The part closes the front end of a shallow steel trough that catches coolant under a sliding parts tray. Sizes are from the middle of the trough's underside.

- Trough: 2 mm sheet, 460 mm wide outside, walls 65 mm high, outer bends of 4 mm radius. It is open at this end.
- The tray slides out over this end. Its underside is 111 mm up.
- Two ribs under the tray pass through: 20 mm round, 143 mm either side of the middle, lowest point at 91 mm.
- The drain at the other end takes the coolant away at 19 mm or less.
- The joint must be watertight.
- Operators' hands come near the top edge.
- 120 a year.

An end wall only has to be tight and keep the thin trough square, so it is a flat plate: 6 mm S235, laser cut and welded on all round. The thickness holds the 460 mm opening in shape while it is welded. The lower corners are rounded to 4 mm, like the trough's bends, so the seam follows one line.

In the middle the top edge lies at 60 mm. That is far above the drain, and 31 mm below the tray's ribs. The low stretch is 320 mm wide, so it reaches 7 mm past the ribs at each side, and it rises to the walls' 65 mm in curves of 25 mm radius.

Beside it, the plate ends level with the walls and leaves 46 mm under the tray. The tray's front edge shears past it as it slides out, and fingers need a gap of 25 mm (ISO 13854), which the 31 mm under the ribs gives too. Ears up to 100 mm would leave only 11 mm, a finger trap, and nothing would rest on them. The edges are brushed round before coating, because hands reach them.

CAD program (OpenSCAD, mm):

```openscad
// Bed front; the bed is the trough. Drawn lying down: y is up from the trough's underside, and z = 0 lies against its open end.

$fn = 96;

HOUSING_W = 460;
BED_H = 65;
BED_END_T = 6;
BED_NOTCH = 370;
BED_NOTCH_Z = 60;
BED_NOTCH_R = 25;

// A rectangle between its edges.
module span(x0, x1, y0, y1, r = 0) {
    offset(r = r)
        translate([x0 + r, y0 + r])
            square([x1 - x0 - 2 * r, y1 - y0 - 2 * r]);
}

linear_extrude(BED_END_T)
    difference() {
        span(-HOUSING_W / 2, HOUSING_W / 2, 0, BED_H, 4);
        span(-BED_NOTCH / 2, BED_NOTCH / 2, BED_NOTCH_Z, 2 * BED_H, BED_NOTCH_R);
    }
```
